- Leads refrigerant R513A from the evaporator to the compressor in a cabinet's flat cooler.
- Datum: the floor of the evaporator's socket. The compressor's socket lies 93 mm to the left and 135 mm lower, at the same depth. Both face forward, are 8 mm deep and take a 10 mm tube.
- The evaporator is fixed. The compressor stands on rubber buffers, and shakes as it starts and stops.
- A shelf 40 mm below the datum has a 12 mm wide slot for the pipe, straight below the evaporator's socket. Its rear end is centred 34 mm in front of the sockets' floors.
- Below the shelf, the way is free between 22 and 50 mm in front of the sockets' floors, down to 313 mm below the datum, except at a valve 31 mm right of the compressor's socket.
- Pressure up to 16 bar; the joints must stay tight for good.
- 300 a year.

The pipe joins a fixed coil to a compressor that moves, so its shape matters more than its strength.

- **Loop:** the short way would drop only 135 mm. This pipe goes down 290 mm, across 93 mm and back up 155 mm. The long legs bend a little when the compressor shakes, and so spare the brazed joints. How long they last is still to be tested.
- **Tube:** soft copper, 10 x 1 mm, which fits the sockets and brazes well. At 16 bar the wall sees 1.6 x 8 / (2 x 1) = 6.4 N/mm².
- **Bends:** four of 90°, all with a 20 mm radius, twice the diameter, so one bending tool makes them all.
- **Ends:** 14 mm straight, of which 8 mm go into the socket.
- **Depth:** the run lies 34 mm in front of the sockets' floors, centred in the end of the shelf's slot.

The tube is cut to about 612 mm, 20 mm over at each end, because a bending tool can't grip a straight of 14 mm. Once bent, its ends are trimmed to 14 mm and deburred, which leaves about 572 mm of tube.

CAD program (CadQuery, mm):

```python
"""Suction pipe."""

import cadquery as cq

PIPE_X = 128
PIPE_Z = 76
PORT_Z = 42
SUCTION_PORT, SUCTION_LOOP = (35, -560), -715
EVAPORATOR_PORTS = [(PIPE_X, -275), (PIPE_X, -425)]


def pipe(points, d, wall):
    """Copper tube bent on twice its diameter, from its first point."""
    points = [cq.Vector(*p) - cq.Vector(*points[0]) for p in points]
    path = cq.Wire.makePolygon(points).fillet(2 * d)
    return (
        cq.Workplane(cq.Plane(origin=points[0], normal=points[1]))
        .circle(d / 2)
        .circle(d / 2 - wall)
        .sweep(path)
    )


def over(*points):
    return [(*p, PIPE_Z) for p in points]


SUCTION_RUN = [(*EVAPORATOR_PORTS[1], PORT_Z), *over(EVAPORATOR_PORTS[1], (PIPE_X, SUCTION_LOOP), (SUCTION_PORT[0], SUCTION_LOOP), SUCTION_PORT), (*SUCTION_PORT, PORT_Z)]  # the loop takes up vibration

result = pipe(SUCTION_RUN, 10, 1)
```
